The robot's trailing wheel needs an arm that holds it behind the body. Datum: the body's back face, on the line of a square socket.

Inside, the back wall has a window 3.7 mm wide and 3.9 mm high, and a pocket of the same size lies 7.5 to 9.5 mm deep. Outside, a link from 0.4 to 4.4 mm has the same hole, with ribs that grip 3.6 x 3.8 mm.

The wheel is 30 mm across and 11 mm wide, centred on the socket's line, with its axis 59 mm behind the datum. It turns on a headed pin that enters from the right. The pin's 3 mm shank ends in a 2.4 mm neck, 1.2 mm long, with 1.2 mm of snap barbs. The hub runs from 5.1 mm left of centre to 2.2 mm right, and the head sits at 2.4 mm; the shank is 10.8 mm long.

At worst the wheel carries 1 N. A child pushes the arm in by hand. 100,000 a year.

The wheel stands in line with the socket, so its load doesn't twist the rod. The rod runs straight back and then cranks to the left, past the wheel's side, with 2.1 mm of clearance to the rim.

The rod is 3.6 x 3.8 mm, as the link grips it, and reaches to the bottom of the pocket. At the link the moment is 1 x 54.6 N·mm, and with a section modulus of 8.7 mm³ the stress is 6 MPa. ABS carries that easily, so it can be moulded in one piece.

The bar beside the wheel is 3.4 mm thick and 6.6 mm high. That is too thin for the pin's guide, lip and barbs, so a boss adds 2.3 mm toward the wheel. The pin's socket has a 3.1 mm guide, then a 2.5 mm lip, then room for the barbs.

A second 3.1 mm hole sits 7.5 mm ahead of the wheel's axis.

The part in FreeCAD (millimetres):

```python
"""Stem. The rod runs along +y from the origin; the bar is cranked to -x (left), beside the trailing wheel.

The origin is the rod's inner end, 9.5 mm inside the body's back face. TAIL[0] and STEM_START_Y are measured from the body's middle, 15 mm inside that face.
"""

import FreeCAD as App
import Part
from FreeCAD import Vector
from math import degrees, radians, tan

PEG_D, SMALL_PEG_D = 3.0, 2.4
FIT = 0.1  # clearance of a peg in its seat
SEAT_D = PEG_D + FIT
SMALL_SEAT_D = SMALL_PEG_D + FIT
BARB_L = 1.2
SMALL_BARB_ROOM_D = 3.4
GUIDE_L, LIP_L = 3.1, 1.2  # a pin's socket: a guide of the pin's size, then a lip for its shoulder and its barb
LEAD_IN = 0.3  # a hole's chamfer
RIB_DRAFT = 0.6
STUD_LOW_Z = 16
TENON_W, TENON_T = 3.6, 3.8
GEAR_HUB_D = 5.6
TAIL = (74, STUD_LOW_Z)
STEM_IN_X, STEM_T, STEM_H = 7.6, 3.4, 6.6
STEM_START_Y = 5.5
STEM_ROD_L, STEM_COLLAR_W, STEM_KNEE, STEM_HOLE_PITCH = 40, 4.8, 6.8, 7.5
STEM_BOSS_X = -STEM_IN_X - STEM_T + GUIDE_L + LIP_L + BARB_L + 0.2

X, Y, Z = Vector(1, 0, 0), Vector(0, 1, 0), Vector(0, 0, 1)


def turned(points):
    """A section in the XZ plane through (radius, z) points, revolved about z."""
    corners = [Vector(r, 0, z) for r, z in points]
    return Part.Face(Part.makePolygon(corners + corners[:1])).revolve(Vector(0, 0, 0), Z, 360)


def lean(depth, angle):
    return depth * tan(radians(angle))


def drafted(points, height, angle):
    """A prism on a counterclockwise outline, its walls leaning inwards; the inside corners become cones."""
    base = [Vector(x, y, 0) for x, y in points]
    inset, up = lean(height, angle), Vector(0, 0, height)
    n = len(base)
    tops, faces, rim = [], [], []
    for i, corner in enumerate(base):
        before = (corner - base[i - 1]).normalize()
        after = (base[(i + 1) % n] - corner).normalize()
        n1, n2 = Z.cross(before), Z.cross(after)
        if before.cross(after).z > 0:
            top = corner + (n1 + n2) * (inset / (1 + n1.dot(n2))) + up
            tops.append((top, top, []))
        else:
            first, last = corner + n1 * inset + up, corner + n2 * inset + up
            middle = corner + (n1 + n2).normalize() * inset + up
            tops.append((first, last, [Part.Arc(first, middle, last).toShape()]))
            side = Part.LineSegment(corner, last).toShape()
            faces.append(side.revolve(corner, Z, degrees(before.getAngle(after))))
    for i in range(n):
        j = (i + 1) % n
        start, stop = tops[i][1], tops[j][0]
        faces.append(Part.Face(Part.makePolygon([base[i], base[j], stop, start, base[i]])))
        rim += tops[i][2] + [Part.LineSegment(start, stop).toShape()]
    faces.append(Part.Face(Part.makePolygon(base + base[:1])))
    faces.append(Part.Face(Part.Wire(rim)))
    return Part.makeSolid(Part.Shell(faces))


def bore(d, land):
    """A moulded hole down from z = 0: a lead-in, then the parallel land that grips or bears."""
    r = d / 2
    return turned([(0, 0), (r + LEAD_IN, 0), (r, -LEAD_IN), (r, -land), (0, -land)])


def stepped_hole(*steps):
    """A moulded hole down from z = 0: a lead-in, then one (diameter, length) after another. Long steps are drafted about their size."""
    section, z = [(0, 0), (steps[0][0] / 2 + LEAD_IN / 2, 0)], 0
    for d, length in steps:
        taper = lean(length / 2, RIB_DRAFT) if length > PEG_D else 0
        section += [(d / 2 + taper, z or -LEAD_IN / 2), (d / 2 - taper, z - length)]
        z -= length
    return turned([*section, (0, z)])


def tenon(length):
    """The stem's square rod, from its chamfered end at y = 0."""
    rod = Part.makeBox(TENON_W, length, TENON_T, Vector(-TENON_W / 2, 0, -TENON_T / 2))
    return rod.makeChamfer(LEAD_IN, [e for e in rod.Edges if e.BoundBox.YMax < 0.01])


STEM_L = TAIL[0] - STEM_START_Y

inner, outer, knee = -STEM_IN_X, -STEM_IN_X - STEM_T, STEM_ROD_L + STEM_KNEE
collar, heel, end = STEM_COLLAR_W / 2, outer + STEM_KNEE, STEM_L + STEM_H / 2 + 0.1

outline = [
    (collar, STEM_ROD_L),
    (collar, STEM_ROD_L + STEM_T),
    (heel + STEM_T / 2, STEM_ROD_L + STEM_T),
    (inner, knee + STEM_T / 2),
    (inner, end),
    (outer, end),
    (outer, knee),
    (heel, STEM_ROD_L),
]
half = drafted(outline, STEM_H / 2, RIB_DRAFT)
stem = half.fuse(half.mirror(Vector(0, 0, 0), Z)).removeSplitter()

# the bar's round end
waste = Part.makeBox(-2 * outer, STEM_H, 2 * STEM_H, Vector(2 * outer, STEM_L, -STEM_H))
waste = waste.cut(Part.makeCylinder(STEM_H / 2, -2 * outer, Vector(2 * outer, STEM_L, 0), X))
stem = stem.cut(waste)

stem = stem.fuse(tenon(STEM_ROD_L + 1)).removeSplitter()

# socket for the wheel's pin, and a spare hole
boss_l = STEM_BOSS_X - inner + 0.2
boss = Part.makeCone(GEAR_HUB_D / 2 + 0.1, GEAR_HUB_D / 2, boss_l, Vector(STEM_BOSS_X - boss_l, STEM_L, 0), X)
stem = stem.fuse(boss).removeSplitter()

socket = stepped_hole((SEAT_D, GUIDE_L), (SMALL_SEAT_D, LIP_L), (SMALL_BARB_ROOM_D, BARB_L + 0.3))
socket.Placement = App.Placement(Vector(STEM_BOSS_X, STEM_L, 0), App.Rotation(Y, 90))
stem = stem.cut(socket)

spare = bore(SEAT_D, land=STEM_T + 0.1)
spare.Placement = App.Placement(Vector(outer, STEM_L - STEM_HOLE_PITCH, 0), App.Rotation(Y, -90))
stem = stem.cut(spare)

result = stem.removeSplitter()
Part.show(result)
```
